Each joint of a robot gripper is moved by a steel lead screw, 4 mm with 1 mm lead. This part turns the screw's rotation into a push or pull on two rods. The datum is the point where the rods' pivot axis crosses the screw's axis.

- Rods: 1.52 mm thick with 3.0 mm holes, one on each side, their inner faces 3.05 mm from the middle.
- Guide, in anodised aluminium behind the screw: a neck 6.1 mm wide from 2.7 to 3.7 mm behind the axis, then a slot 9.4 mm wide to 5.2 mm. In front of the neck the channel is 9.4 mm wide.
- The thread runs out just before the screw's shoulder, and the part must travel close to it.
- At the far end of travel, a hub of 3.3 mm radius has its axis 6 mm behind the screw and 5.7 mm beyond the datum.
- Thrust: 206 N rated, 400 N in a knock. The rods add a side force of up to 0.58 of the thrust, either way.
- Greased; 800 a year.

If the rods pulled off-centre, the nut would tilt and bend the screw. So the trunnions cross the screw's own axis, and wings in the slot take the side force in both directions.

The part is milled from phosphor bronze, which runs well on a greased steel screw. The body is 6 mm wide and 7 mm long. The wings are 9.1 mm wide and 1.45 mm thick, with 0.05 mm of play in total between lip and floor.

The trunnions are 2.97 mm in diameter and end 4.55 mm from the middle. The channel's walls then keep the rods on them, and no clips are needed. In a 400 N knock the side force brings the rods' load to 400 × √(1 + 0.58²) = 462 N, so each trunnion carries 231 N at 0.81 mm from its root, about 73 MPa.

A counterbore of 4.2 × 1.2 mm passes over the thread's run-out and leaves 5.8 mm of thread. The rear corner is cut to a slope, because a square one would strike the hub at the end of travel.

The model, in FreeCAD:

```python
"""Sliding nut. Its wings run in the T-slot; its heel is sloped to clear the hub at the far end of travel."""

import FreeCAD as App
import Part
from FreeCAD import Vector

WIDE, NARROW = -1, 1
SIDES = (WIDE, NARROW)
SCREW_D = 4
NUT_WIDE, NUT_ENDS, NUT_TOP, NUT_HEEL, TRUNNION = 6, (-3, 4), 3, 1.6, 2.97
NUT_RELIEF = (4.2, 1.2)  # a counterbore that passes over the run-out of the screw's thread
GUIDE_HALF = 4.7
GUIDE_LIP = 3.7
GUIDE_FLOOR = 5.2
GUIDE_PLAY = 0.05
ROD_EYE = 2.6


def at(x, front, up):
    return Vector(x, -front, up)


def across(points, x0, x1):
    """Extrudes a (front, up, corner radius) outline along x, the trunnions' axis."""
    spots = [at(x0, front, up) for front, up, radius in points]
    body = Part.Face(Part.makePolygon(spots + spots[:1])).extrude(Vector(x1 - x0, 0, 0))
    for front, up, radius in points:
        middle = at((x0 + x1) / 2, front, up)
        corner = [e for e in body.Edges if (e.CenterOfMass - middle).Length < 1e-4]
        body = body.makeFillet(radius, corner)
    return body


(near, far), reach = NUT_ENDS, GUIDE_HALF - 0.15
sole, wing = GUIDE_PLAY / 2 - GUIDE_FLOOR, -GUIDE_LIP - GUIDE_PLAY / 2

nut = across([(sole, near, 0.4), (NUT_TOP, near, 1), (NUT_TOP, far, 1), (-ROD_EYE, far, 0.5), (sole, NUT_HEEL, 0.5)], -reach, reach)
for way in SIDES:
    x = min(way * NUT_WIDE / 2, way * reach)
    nut = nut.cut(Part.makeBox(reach - NUT_WIDE / 2, NUT_TOP - wing, far - near, at(x, NUT_TOP, near)))
nut = nut.fuse(Part.makeCylinder(TRUNNION / 2, 2 * reach, Vector(-reach, 0, 0), Vector(1, 0, 0))).removeSplitter()
nut = nut.cut(Part.makeCylinder(SCREW_D / 2, far - near, Vector(0, 0, near)))
nut = nut.cut(Part.makeCylinder(NUT_RELIEF[0] / 2, NUT_RELIEF[1], Vector(0, 0, near)))

result = nut
Part.show(result)
```
